- Centres a pallet's steel stud in a robot gripper, each time the pallet is drawn in.
- Datum: the front face of the gripper's body, which is aluminium 7075.
- Stud: a cone 42 mm across at the face and 40 mm across 8 mm deeper. Separate pads stop the pallet, so the cone must not jam first.
- Behind the face the stud's bore in the body is 41 mm.
- Cross bores in the body begin 11.5 mm below the face. Four pads leave a circle of 135 mm free. Two pockets inside the body come up to 4 mm below the face; they begin 37.5 mm from the stud's axis. Four spring pockets come up to 10 mm below the face; they begin 22.7 mm from that axis.
- Side load: 2.1 kN from a 210 kg load, many times a day.
- Coolant and fine chips; the body may warm by 60 °C.
- One per gripper, 40 a year.

Steel studs sliding in all day would soon wear a bore in aluminium, so the cone gets a steel ring of its own: 42CrMo4, turned, hardened and ground.

Its bore follows the stud's cone but is 0.05 mm larger, 42.05 at the face and 40.05 at the back. Pressing the ring in closes the bore by about 0.02, so about 0.03 of that play is left. The pallet still meets its pads first, and is centred to 0.025 mm or better. The side load presses with 2,060 / (41 x 8) = 6 MPa.

I keep the ring 8 mm thick, as long as the cone. That leaves 3.5 mm of body above the cross bores for it to sit on, but only 2 mm above the spring pockets. The outside is 64 mm, which gives a shoulder 11.5 mm wide round the 41 mm bore and leaves 5.5 mm of body between the seat and the two pockets.

Each ring is ground 0.06 mm over the measured size of its own seat, so to 64.06 for a seat of 64.00, and pressed in. Aluminium grows faster than steel, about 0.045 mm here at 60 °C warmer, so about 0.015 of the overlap remains. One size for all rings wouldn't do: the seat's tolerance is 0.03 mm, and in one of 64.03 a ring of 64.06 would be 0.015 loose when warm. So each seat is measured first, and its size is written into the program below as SEAT_D. For a seat of 64.03 that gives a ring of 64.09.

The part in build123d (millimetres):

```python
"""Taper ring. Its back is at z = 0; z = 8 lies flush with the front face of the gripper's body."""

from bisect import bisect
from collections import namedtuple
from build123d import *

Round = namedtuple("Round", "outer bore", defaults=[()])


def stepped(start, *steps):
    """An outline of (diameter, place) from steps (diameter, where it ends)."""
    ends = [start, *(end for _, end in steps)]
    return [p for (d, end), begin in zip(steps, ends) for p in ((d, begin), (d, end))]


def broken(outline, way=1, edge=0.5):
    """The outline with its square outside corners chamfered; way is -1 for a bore."""
    far, out = -way * 1e4, []
    for a, b, c in zip([(far, outline[0][1]), *outline], outline, [*outline[1:], (far, outline[-1][1])]):
        if a[1] == b[1] and b[0] == c[0] and way * (b[0] - a[0]) > 6 * edge:
            out += [(b[0] - way * 2 * edge, b[1]), (b[0], b[1] + edge)]
        elif a[0] == b[0] and b[1] == c[1] and way * (b[0] - c[0]) > 6 * edge:
            out += [(b[0], b[1] - edge), (b[0] - way * 2 * edge, b[1])]
        else:
            out.append(b)
    return out


def pressed(d):
    """The ground diameter that is pressed into a bore of d: twice the bore's tolerance over it."""
    return round(d + (0.03, 0.05, 0.06, 0.09)[bisect((19, 31, 65), d)], 2)


PLAY = 0.05
STUD_D = 40
SEAT_D = 64.00  # write in the measured diameter of each ring's own seat, rounded up to 0.01
CENTRE_RING_T = 8
CENTRE_RING = Round(broken(stepped(0, (pressed(SEAT_D), CENTRE_RING_T))), [(STUD_D + PLAY, 0), (STUD_D + 2 + PLAY, CENTRE_RING_T)])


def polygon(points, radius=0):
    area = sum(a[0] * b[1] - b[0] * a[1] for a, b in zip(points, [*points[1:], points[0]]))
    with BuildSketch() as sketch:
        Polygon(*(points if area > 0 else points[::-1]), align=None)
        if radius:
            fillet(sketch.vertices(), radius)
    return sketch.sketch


def turned(outer, bore=(), plane=Plane.XY, mode=Mode.ADD):
    """A revolve about the plane's normal, from outlines of (diameter, place)."""
    inner = list(bore) or [(0, outer[0][1])]
    if inner[-1][1] < outer[-1][1]:
        inner += [(0, inner[-1][1]), (0, outer[-1][1])]
    points = list(dict.fromkeys((d / 2, z) for d, z in [*outer, *inner[::-1]]))
    revolve(plane.location * (Plane.XZ * polygon(points)), Axis(plane.origin, plane.z_dir), mode=mode)


size = CENTRE_RING

with BuildPart() as piece:
    turned(*size)

result = piece.part
```
